A foam-bodied survey plane has an inner frame. This cross-wall closes the frame's rear end, holds the tail boom and anchors one line of the rescue parachute. Positions are x from the middle plane and z up from the ground line, in mm.

- Boom: 22 in diameter, axis at x = 0, z = 182; it slides through for packing.
- Boom clamp on the rear face: two M3 bolts at x = 10, z = 163 and 201.
- Two side plates, 3 thick, between x = 50 and 53 on each side, with tabs at z = 128 to 148 and 172 to 190.
- Parachute line, 2.5 thick, tied in the middle above the boom. It can pull up with 385 N.
- Cooling air must pass toward the tail below the boom.
- The body's skin is 148 wide here with its bottom at z = 74; some foam must remain outside the wall. A lid hinge lies above z = 256.
- The wing lies against the side plates' outer faces, here at z = 200 to 208.
- 1,000 a year.

The wall is flat and all its loads enter at holes and slots, so I laser-cut it from 3 mm plywood, which also glues well to foam and to the side plates. The slots have 0.1 mm of play on each side, and the boom's hole is 22.4 mm, so the clamp and not the wall grips the boom.

The parachute line sets the upper half. It is tied through two 6 mm holes at x = ±8, z = 216. With 21 mm of wood above them, 385 N shears four lines of 21 x 3 mm: 385 / 252 = 1.5 MPa. I therefore cut no window above the boom, and put the air's window below it, 68 x 42 mm with 14 mm corners.

The outline is 126 mm wide, leaving about 11 mm of foam at each side. Above z = 196 it narrows to the side plates' outer faces to make room for the wing, and it ends at z = 240, clear of the hinge.

The part in CadQuery (millimetres):

```python
"""Rear bulkhead. Solid above the boom, where the parachute line is tied through two holes.

Drawn flat: y here is the height z of the brief. The rear face lies at z = 0, and z points forward.
"""

import cadquery as cq

SIDES = (1, -1)  # left, right
PLY = 3
PLAY = 0.1  # on each side of a glued seat
M3_CLEAR = 3.4
SIDE_X = 50
SHOULDER = 196
SIDE_TABS = [(128, 148), (172, 190)]
BRIDLE_HOLE, ANCHOR_X, ANCHOR_Z = 6, 8, 216  # the parachute line's two holes
BOOM_Z = 182
BOOM_D = 22
CLAMP_BOLTS = [(-10, 19), (-10, -19)]

half = [(63, 86), (63, SHOULDER), (SIDE_X + PLY, SHOULDER), (SIDE_X + PLY, 240)]
rim = half + [(-x, y) for x, y in reversed(half)]
clamp_side = -1

plate = cq.Workplane("XY").polyline(rim).close().extrude(PLY)
plate = plate.edges("|Z").edges("<X or >X").edges(">Y").fillet(2)  # shoulders
plate = plate.edges("|Z and >Y").fillet(3)
plate = plate.edges("|Z and <Y").fillet(52)

window = cq.Workplane("XY").center(0, 129).rect(68, 42).extrude(PLY).edges("|Z").fillet(14)
plate = plate.cut(window)

for y0, y1 in SIDE_TABS:
    slots = (
        cq.Workplane("XY")
        .pushPoints([(s * (SIDE_X + PLY / 2), (y0 + y1) / 2) for s in SIDES])
        .rect(PLY + 2 * PLAY, y1 - y0 + 2 * PLAY)
        .extrude(PLY)
    )
    plate = plate.cut(slots)

result = (
    plate.faces(">Z")
    .workplane(origin=(0, 0, PLY))
    .pushPoints([(0, BOOM_Z)])
    .hole(BOOM_D + 4 * PLAY)
    .pushPoints([(clamp_side * x, BOOM_Z + z) for x, z in CLAMP_BOLTS])
    .hole(M3_CLEAR)
    .pushPoints([(s * ANCHOR_X, ANCHOR_Z) for s in SIDES])
    .hole(BRIDLE_HOLE)
)
```
